An operator steers a hanging load by a handle on the front of a control box of 2 mm sheet, and this inner part must carry the hand's force to the load shaft. The datum is the shaft's axis at the box's inside floor. The shaft is 28 mm thick and has a flange under the floor with four M4 screws on a 41 mm circle; they reach 4 mm above the floor. The inner face of the box's front is 43 mm away. The handle's 20 mm tube arrives there, 31 mm up, and is welded on. It brings 30 Nm of bending, from a 200 N push at its end. Valves leave 62 mm of width behind the front, and a switch starts 46 mm above the floor.

If the 2 mm front took the handle's 30 Nm over the same width, it would see almost 800 MPa. This bracket backs it with 6 mm plate, where 30 Nm / 348 mm³ gives 86 MPa.

It is a simple angle, cut by laser and bent once, so there is no weld in the corner where the bending is passed on. The foot lies on the floor round the shaft, through a 28.5 mm hole, and the upright stands flat against the front. S355 suits both the bend and the weld to the handle. The inside radius is 10 mm.

The width of 58 mm passes between the valves and the height of 43 mm stays under the switch. The foot runs 22 mm behind the shaft's axis, to take in the rear screws. All four M4 threads are cut in the plate itself, so no nuts have to be held inside a crowded box.

CAD program (FreeCAD, mm):

```python
"""Grip bracket."""

import math
import FreeCAD as App
import Part
from FreeCAD import Vector

BOX_X = 90
BOX_T = 2
SHAFT_D = 28
SHAFT_PCD = 41
GRIP_BRACKET_T = 6
GRIP_BRACKET_R = 10
GRIP_BRACKET_W = 58
GRIP_BRACKET_H = 43
GRIP_BRACKET_REAR = 22


def polar(r, angle):
    return r * math.cos(math.radians(angle)), r * math.sin(math.radians(angle))


SHAFT_SCREWS = [polar(SHAFT_PCD / 2, a) for a in (45, 135, 225, 315)]


def folded_bracket():
    """About the load shaft, y toward the grip; the upright backs the box's thin front and takes the hand's force to the shaft."""
    t, r, half = GRIP_BRACKET_T, GRIP_BRACKET_R, GRIP_BRACKET_W / 2
    foot = BOX_X / 2 - BOX_T - t - r
    rear, front, top = -GRIP_BRACKET_REAR, foot + r + t, GRIP_BRACKET_H

    def point(y, z):
        return Vector(-half, y, z)

    def bend_point(radius, angle):
        """A point on the bend, whose axis lies above the end of the foot."""
        y, z = polar(radius, angle)
        return point(foot + y, t + r + z)

    outer = [bend_point(r + t, a) for a in (-90, -45, 0)]
    inner = [bend_point(r, a) for a in (0, -45, -90)]
    profile = Part.Wire([
        Part.LineSegment(point(rear, 0), outer[0]).toShape(),
        Part.Arc(*outer).toShape(),
        Part.LineSegment(outer[2], point(front, top)).toShape(),
        Part.LineSegment(point(front, top), point(front - t, top)).toShape(),
        Part.LineSegment(point(front - t, top), inner[0]).toShape(),
        Part.Arc(*inner).toShape(),
        Part.LineSegment(inner[2], point(rear, t)).toShape(),
        Part.LineSegment(point(rear, t), point(rear, 0)).toShape(),
    ])
    sheet = Part.Face(profile).extrude(Vector(GRIP_BRACKET_W, 0, 0))

    # the sheet's four corners: two at the rear of the foot, two at the top of the upright
    corners = [
        e for e in sheet.Edges
        if abs(abs(e.CenterOfMass.x) - half) < 1e-3
        and (abs(e.CenterOfMass.y - rear) < 1e-3 or abs(e.CenterOfMass.z - top) < 1e-3)
    ]
    return sheet.makeFillet(3, corners)


holes = [Part.makeCylinder((SHAFT_D + 0.5) / 2, GRIP_BRACKET_T)]
for x, y in SHAFT_SCREWS:
    holes.append(Part.makeCylinder(4 / 2, GRIP_BRACKET_T, Vector(x, y, 0)))

bracket = folded_bracket().cut(holes)

result = bracket
Part.show(result)
```
